We need the connection panel for the back of a small robot's base, 600 a year. It closes a 102 x 130 mm window in a flat face 120 mm wide and 184 high. Seen from behind, u runs right from the middle and v up from the table; the window's centre is at v 95.

- Base threads M4: u 0 and ±45, v 22 and 168.
- Two 28 mm round sockets at (−22, 62) and (−22, 102), each with four M3 screws on a 31 mm square.
- One 16 mm socket at (38, 142), four M2.5 on a 20 mm square.
- M12 air fittings at (40, 99), (40, 56), (18, 56).
- M16 push button at (16, 82).
- Inside, an M4 earth stud at (20, 114) and an M4 stud for a battery clip at (−17, 140).

Loads are hands pushing and pulling plugs. Fitters take the panel off for service. Dry indoor air.

Everything here is a hole in a flat plate, so it is laser-cut 5052 sheet, tumbled and painted. At 112 x 160 mm it overlaps the window by 5 mm at the sides and 15 mm above and below, and stays inside the base's face.

I choose 3 mm because the socket screws can then be tapped straight into the sheet: M3 gets six turns and M2.5 nearly seven. No loose nuts have to be held behind a panel full of wires. The air fittings and the button bring their own nuts and only need holes 0.3 mm over their threads.

The two stud holes are reamed to 4 mm for self-clinching studs, so nothing stands proud outside and a fitter needs one spanner. Painted all over, the panel would have its earth terminal lying on paint, which insulates. So the earth stud's hole and a 12 mm circle round it on the inner face are masked before painting and stay bare, 2 mm beyond the terminal's 8 mm ring. Corners are rounded to 5 mm.

The model, in build123d:

```python
"""Rear panel."""

from collections import namedtuple
from build123d import *

CLEAR = {2.5: 2.9, 3: 3.4, 4: 4.5, 5: 5.5, 6: 6.6, 8: 9, 10: 11}
WINDOW_Z = 95
STUD_D = 4
PANEL_W, PANEL_H, PANEL_T, PANEL_R = 112, 160, 3, 5
PANEL_SCREWS = [(u, v) for u in (-45, 0, 45) for v in (WINDOW_Z - 73, WINDOW_Z + 73)]
PANEL_USER, PANEL_AIR = (38, 142), [(40, 99), (40, 56), (18, 56)]
PANEL_POWER, PANEL_SIGNAL, PANEL_EARTH, PANEL_CLIP, PANEL_BUTTON = (-22, 62), (-22, 102), (20, 114), (-17, 140), (16, 82)
BUTTON_THREAD = 16
Socket = namedtuple("Socket", "flange holes screw body thread front back")
USER_SOCKET, MAIN_SOCKET = Socket(26, 20, 2.5, 16, 18, 11, 12), Socket(38, 31, 3, 28, 30, 14, 16)
AIR_THREAD = 12


def socket_holes(socket, centre=(0, 0)):
    return [(centre[0] + x * socket.holes / 2, centre[1] + y * socket.holes / 2) for x in (-1, 1) for y in (-1, 1)]


PANEL_SOCKETS = [(USER_SOCKET, PANEL_USER), (MAIN_SOCKET, PANEL_POWER), (MAIN_SOCKET, PANEL_SIGNAL)]
PANEL_HOLES = [(p, CLEAR[4]) for p in PANEL_SCREWS] + [(p, AIR_THREAD + 0.3) for p in PANEL_AIR] + [(p, s.body + 0.3) for s, p in PANEL_SOCKETS] + [(PANEL_BUTTON, BUTTON_THREAD + 0.3)]
PANEL_THREADS = [(h, s.screw) for s, p in PANEL_SOCKETS for h in socket_holes(s, p)]
PANEL_STUDS = [(PANEL_EARTH, STUD_D), (PANEL_CLIP, STUD_D)]  # masked from paint: the earth stud's hole, and a 12 mm circle round it on the inner face, z = 0

with BuildPart() as panel:
    with BuildSketch():
        with Locations((0, WINDOW_Z)):
            RectangleRounded(PANEL_W, PANEL_H, PANEL_R)
        for centre, d in PANEL_HOLES + PANEL_THREADS + PANEL_STUDS:
            with Locations(centre):
                Circle(d / 2, mode=Mode.SUBTRACT)
    extrude(amount=PANEL_T)

result = panel.part
```
